An idler pulley for a toothed belt needs a carrier that can be drawn along a pocket 43.2 mm wide, 35.2 mm high and 42 mm deep, with 5 mm corner radii, to tension the belt over 6 mm. From the pulley's centre, the pulley with its 28 mm flanges reaches 14.25 mm to each side, and two flanged bearings (10 x 22 x 6 mm, rim 25 x 1.5 mm at the outer end) have their inner faces at 15 mm. The belt pulls with up to 920 N against two M4 screws 10 mm above and below the axle, which enter from the pocket's closed end, and 300 carriers are made each year.

Pulley and bearings set the shape: a fork, milled from 6061 and anodised. It is 43 x 35 mm in section, 0.2 mm less than the pocket each way, and 36 mm long, which leaves the 6 mm of travel. Its long edges have 5 mm chamfers for the pocket's round corners, which leave it the whole 0.1 mm of play on each side. Chamfers of 4 mm would be too small: with the carrier centred they clear the 5 mm radii by only 0.02 mm, so it could bind there long before it has used that play. The recesses for the bearings' rims cut 0.2 mm into the chamfers at the outer faces, which does no harm.

The cheeks stand 30.2 mm apart and are 6.4 mm thick. Both bearing seats are bored to 22.01 mm while the piece is still solid, from one zero, so that they line up; the fork is cut afterwards. Recesses 25.4 mm wide take the bearings' rims, which stop them from moving inward and leave the idler 0.1 mm of float.

The web behind the pulley is 6 mm thick and carries both M4 threads right through. Each holds half the pull, up to 460 N.

CAD program (FreeCAD, mm):

```python
"""Tension slide."""

import FreeCAD as App
import Part
from FreeCAD import Vector

BEARING_Y = 15  # the inner faces of both bearings
SEAT_PLAY = 0.01
IDLER_BEARING, IDLER_RIM = (10, 22, 6), (25, 1.5)  # F6900 and its flange
RIM_SEAT_D, RIM_SEAT_Y = IDLER_RIM[0] + 0.4, BEARING_Y + IDLER_BEARING[2] - IDLER_RIM[1] - 0.05  # the idler floats 0.1 between the two flanges' seats
SLIDE_W = 43
SLIDE_H = 35
SLIDE_NOSE = 15
SLIDE_BACK = 21
SLIDE_CHAMFER = 5  # keeps clear of the pocket's 5 mm corner radii over the whole play
FORK_W = 2 * BEARING_Y + 0.2
TENSION_SCREWS = (-10, 10)  # above and below the axle; the slide can go 3.5 in and 2.5 out
NEAR = Vector(0, -1, 0)
FAR = Vector(0, 1, 0)
BACK = Vector(1, 0, 0)


def block(x, y, z):
    """A box between two values on each axis."""
    return Part.makeBox(x[1] - x[0], y[1] - y[0], z[1] - z[0], Vector(x[0], y[0], z[0]))


def about(width):
    return -width / 2, width / 2


slide = block((-SLIDE_NOSE, SLIDE_BACK), about(SLIDE_W), about(SLIDE_H))
slide = slide.makeChamfer(SLIDE_CHAMFER, [e for e in slide.Edges if e.BoundBox.XLength > 1])
for way in (NEAR, FAR):
    face = way * (SLIDE_W / 2)
    slide = slide.cut(Part.makeCylinder((IDLER_BEARING[1] + SEAT_PLAY) / 2, SLIDE_W / 2, face, way * -1))
    slide = slide.cut(Part.makeCylinder(RIM_SEAT_D / 2, SLIDE_W / 2 - RIM_SEAT_Y, face, way * -1))
slide = slide.cut(block(about(2 * SLIDE_NOSE), about(FORK_W), about(SLIDE_H)))
for z in TENSION_SCREWS:
    slide = slide.cut(Part.makeCylinder(4 / 2, SLIDE_BACK, Vector(SLIDE_BACK, 0, z), BACK * -1))

result = slide.removeSplitter()
Part.show(result)
```
